A control board on a waterjet's slide is reached through a window of 110 x 290 mm, and this lid shuts it against spray. From the window's centre, six M5 threads sit 65 to each side, at mid-height and at 145 up and down. A 3 mm closed-cell foam seal, squeezed to 2, lies between lid and housing and is glued to the lid.

A hopper stands close by on the right and leaves 78 from the window's centre. The lid must come straight out past it. It carries no load beyond the squeeze of the seal, and 12 are made a year.

A flat plate does this job, so there is nothing to bend: 2 mm DC01, laser-cut and powder-coated.

The size is 150 x 330, which gives the foam an even 20 mm land round the window. On the right the edge is at 75, so 3 mm stay free to the hopper. The side screws run down the middle of the land, 10 from the lid's edge and 10 from the window, with foam on both sides of each. Their holes are 5.5.

Six screws keep the spacing to 145 along the sides. Across the top and bottom it is 130, with none between. Nothing stops the squeeze at 2 mm except the fitter's hand, so the screws should be tightened evenly and lightly. Corners are rounded to 6, and the edges are broken, since this is a piece that hands take off.

CAD program (OpenSCAD, mm):

```openscad
// Case lid, seen from the front with X to the right, Y into the housing and Z up.
//
// The origin lies on the housing's front face, 35 to the right of the window's centre.

$fn = 96;

CLEAR_M5 = 5.5;
SHEET = 2;
CASE_X = -35;
CASE_LID = [150, 330];
CASE_SCREWS = [for (x = [-65, 65], z = [-145, 0, 145]) [CASE_X + x, z]];
CASE_SEAL = 2;

module rectangle(size, radius) {
    offset(r = radius)
        square([size[0] - 2 * radius, size[1] - 2 * radius], center = true);
}

module round_case_window(size, radius) {
    translate([CASE_X, 0])
        rectangle(size, radius);
}

translate([0, -CASE_SEAL, 0])
    rotate([90, 0, 0])
        linear_extrude(height = SHEET)
            difference() {
                round_case_window(CASE_LID, 6);
                for (p = CASE_SCREWS)
                    translate(p)
                        circle(d = CLEAR_M5);
            }
```
